- Holds the eight spring contacts of an RJ45 jack at the right height to the plug, and keeps their bending out of the solder.
- Datum in mm: jack's face y = 0, centre x = 0, underside of the nose z = 0.
- Springs: phosphor bronze, 0.62 x 0.4, pitch 1.02. Tails rise at y = 15.5 (odd) and 17.1 (even), with heels of radius 1. At y = 14 they run forward at z = 13.2 and 11.3, and must be free from there on.
- Each spring is lifted with up to 1.45 N, about 7 ahead of y = 14.
- Circuit board above, underside at z = 14.4; the tails are soldered with this part in place.
- Nose, slid on from the front: a groove each side, 1.2 high at z = 10.2, 13.0 across at y = 16.9, closing by 0.5 degrees a side towards y = 11. Its walls stand at x = ±5.3 above and below the grooves.
- Next part behind starts at y = 18.5.
- V-0; 2 million a year.

Eight springs at two levels can't be threaded into a finished block with any accuracy, so I mould the block round them. PBT-GF30 V0 is stiff and stands the heat of soldering.

The springs put up to 1.45 x 7 = 10 N·mm each into the block, about 80 in all. The block spans y = 14 to 18.1 and fills the height from z = 9.7 to the board. That leaves about 0.9 of plastic under the lowest heels and 0.8 behind the rear tails.

Two arms reach forward to y = 11, 8.4 apart, so the outer springs pass with 0.3 to spare. Along arms and block run the tongues, 5.9 long, which resist the tilting. They have the same taper as the nose's grooves, so they slide in freely and seat without play at the end. The contacts' height then depends on the nose, and not on how the board lies.

The part in CadQuery (millimetres):

```python
"""Contact carrier."""

from math import cos, radians, sin, tan
import cadquery as cq

draft_angle = 0.5
gap = 0.1
pin_pitch = 1.02
pin_x = [(i - 3.5) * pin_pitch for i in range(8)]
wing_y = 16.9
guide_x, groove_x, groove_z, groove_h = 5.3, 6.5, 10.2, 1.2  # two tapered grooves seat the contact carrier
board_z = 14.4
board_t = 1.6
tail_top = board_z + board_t + 0.7
spring_t, spring_w, bend_r = 0.4, 0.62, 1
bow_y, bow_z = 2.9, 12.6
tail_y, run_slope = (15.5, 17.1), (2, 12)  # short, long: neighbours run at two levels, which halves their crosstalk
carrier_y, root_y, carrier_rear, cheek_x = 11, 14, 18.1, 4.2


def slideway():
    """The wedge that the carrier's tongues fill in the nose's grooves."""
    return (
        cq.Workplane("XZ", origin=(0, wing_y, groove_z))
        .rect(2 * groove_x, groove_h)
        .extrude(wing_y - carrier_y, taper=draft_angle)
    )


def spring_straights(tail, slope):
    """Lengths of the stem, from the tail's end to the heel, and of the run, from the heel to the bow."""
    slope = radians(slope)
    run = (tail - bow_y - bend_r * (1 + 2 * sin(slope))) / cos(slope)
    return tail_top - bow_z - 2 * bend_r * cos(slope) + run * sin(slope), run


def make_spring(tail, slope):
    """The spring's stem, heel and run, up to the bow."""
    stem_l, run_l = spring_straights(tail, slope)
    slope = radians(slope)
    heel_z = tail_top - stem_l
    run_y, run_z = tail - bend_r * (1 + sin(slope)), heel_z - bend_r * cos(slope)
    path = (
        cq.Workplane("YZ")
        .moveTo(tail, tail_top)
        .lineTo(tail, heel_z)
        .tangentArcPoint((run_y, run_z), relative=False)
        .lineTo(run_y - run_l * cos(slope), run_z + run_l * sin(slope))
    )
    return (
        cq.Workplane("XY", origin=(0, tail, tail_top))
        .rect(spring_w, spring_t)
        .sweep(path, transition="transformed")
    )


low, side = groove_z - groove_h / 2 + gap, guide_x - gap

# The drafted sides have their nominal size at the height of the grooves
foot = (groove_z - low) * tan(radians(draft_angle))
head = (board_z - groove_z) * tan(radians(draft_angle))

carrier = (
    cq.Workplane("XY", origin=(0, (carrier_y + carrier_rear) / 2, low))
    .rect(2 * (side + foot), carrier_rear - carrier_y + 2 * foot)
    .extrude(board_z - low, taper=draft_angle)
)

# The recess between the cheeks narrows downwards from the board
recess = (
    cq.Workplane("YX", origin=(0, carrier_y, board_z))
    .rect(2 * (root_y - carrier_y + head), 2 * (cheek_x + head))
    .extrude(board_z - low, taper=draft_angle)
)
carrier = carrier.cut(recess).union(slideway())

clearance = (
    cq.Workplane("XY", origin=(0, (carrier_y + root_y) / 2, 0))
    .rect(2 * cheek_x, root_y - carrier_y)
    .extrude(groove_z + groove_h)
)
carrier = carrier.cut(clearance)

# The eight springs in their places
pair = [make_spring(tail, slope) for tail, slope in zip(tail_y, run_slope)]
for i, x in enumerate(pin_x):
    carrier = carrier.cut(pair[i % 2].translate((x, 0, 0)))

result = carrier
```
